This is the left side of the central tub in a small outdoor robot. The tub carries the arm above, a drive gearbox at its side and a battery drawer inside.

Datum: the wall's outer face, below the arm's shoulder axis, at road level. Sizes are given as inward, rearward, up.

- The tub floor is at 90 up. The tub runs from a bulkhead at -225 to an open mouth at 405.
- A sloping front panel rises from (-225, 285) to (-150, 323).
- The arm deck's underside is at 325 up, on foam squeezed to 2. Its M6 screws are 18 inward, at -120, -25, 130, 255 and 380.
- A socket with a 26 rim comes up from below at 35 inward, 82 rearward.
- A 79 gearbox boss passes through at 30 rearward, 190 up, and is welded in.
- Two-wall load from the arm: 250 Nm fore and aft.
- A post on the drawer, 8 to 20 inward and up to 318.5 high, must be held down as the drawer comes out.
- Rain and mud; 10 a year.

The wall must seal against the deck, carry its screws and hold the drawer down. One inward flange does all three, so I fold it from the wall: 3 mm 5052 sheet, which bends and welds well, laser-cut.

The wall tops out at 323, which leaves the 2 mm for the foam. The flange is 27 wide. That puts 4.6 mm of metal outside the 8.7 mm holes for pressed M6 standoffs, and covers the drawer's post with 1.5 mm of play. This wall's half of the arm's moment, 125 Nm over 500 mm between end screws, pulls each with only 250 N.

A notch 36 long cuts the flange back to 20, so that the socket's rim passes with 2 mm to spare. The boss hole is 79.3.

The flange stops short of both ends. Reliefs there let it fold cleanly and are welded shut with the hull. The front corner follows the sloping panel.

The part in OpenSCAD (millimetres):

```openscad
// Left tub wall.

$fn = 96;

SHEET = 3;
BEND_R = 4;
TUB_HALF = 90;
BULKHEAD = -225;
TUB_END = 405;
BELLY = 87;
DECK = 290;
TUB_TOP = 325;
FLOOR = BELLY + SHEET;
DECK_T = 3;
GASKET_GAP = 2;
WALL_TOP = DECK - DECK_T - GASKET_GAP;
TUB_RIM = TUB_TOP - GASKET_GAP;
GLACIS_TOP = -150;
GLACIS_FOOT = WALL_TOP;
TUB_FLANGE = 27;
TUB_SCREW_X = 72;
TUB_SCREW_YS = [-120, -25, 130, 255, 380];
OUTLET_AT = [55, 82];
OUTLET_NOTCH = [70, 36];
DRIVE_Y = 30;
DRIVE_Z = 190;
BOSS_D = 79;
STANDOFF_D = 8.7;

eps = 0.01;

function arc(c, r, from, to, n = 24) =
    [for (i = [0:n]) let (a = from + (to - from) * i / n) c + r * [cos(a), sin(a)]];

// Section of the flange, its bend and the top of the wall below it
module folded(flange, top, root, t = SHEET, r = BEND_R) {
    centre = [r + t, top - r - t];
    polygon(concat(
        [[flange, top]],
        arc(centre, r + t, 90, 180),
        [[0, root], [t, root]],
        arc(centre, r, 180, 90),
        [[flange, top - t]]
    ));
}

module relief(start, end, top, root, r = 1) {
    hull() {
        for (y = [start - SHEET + r, end + SHEET - r])
            translate([y, root + r]) circle(r);
        translate([start - SHEET, top])
            square([end - start + 2 * SHEET, 1]);
    }
}

// An upright wall from x = 0 to t, whose top edge is folded toward +x from start to end.
module flanged_wall(top, flange, start, end, t = SHEET) {
    // The bend reliefs are welded shut with the hull; they are drawn open
    root = top - BEND_R - t - 2;
    rotate([90, 0, 90])
        linear_extrude(t)
            difference() {
                children();
                relief(start, end, top, root);
            }
    // The fold runs 1 mm down into the wall
    translate([0, end, 0])
        rotate([90, 0, 0])
            linear_extrude(end - start)
                folded(flange, top, root - 1, t);
}

module boss_hole() {
    translate([-1, DRIVE_Y, DRIVE_Z])
        rotate([0, 90, 0])
            cylinder(d = BOSS_D + 0.3, h = SHEET + 2, $fn = 240);
}

module outlet_notch(r = 4) {
    translate([TUB_HALF - OUTLET_NOTCH[0], OUTLET_AT[1] - OUTLET_NOTCH[1] / 2, -eps])
        linear_extrude(TUB_TOP + eps)
            translate([r, r])
                offset(r)
                    square(OUTLET_NOTCH[1] - 2 * r);
}

difference() {
    flanged_wall(TUB_RIM, TUB_FLANGE, GLACIS_TOP + 12, TUB_END - 10)
        polygon([
            [BULKHEAD, FLOOR],
            [TUB_END, FLOOR],
            [TUB_END, TUB_RIM],
            [GLACIS_TOP, TUB_RIM],
            [BULKHEAD, GLACIS_FOOT]
        ]);
    outlet_notch();
    for (y = TUB_SCREW_YS)
        translate([TUB_HALF - TUB_SCREW_X, y, TUB_RIM - SHEET - 1])
            cylinder(d = STANDOFF_D, h = SHEET + 2);
    boss_hole();
}
```
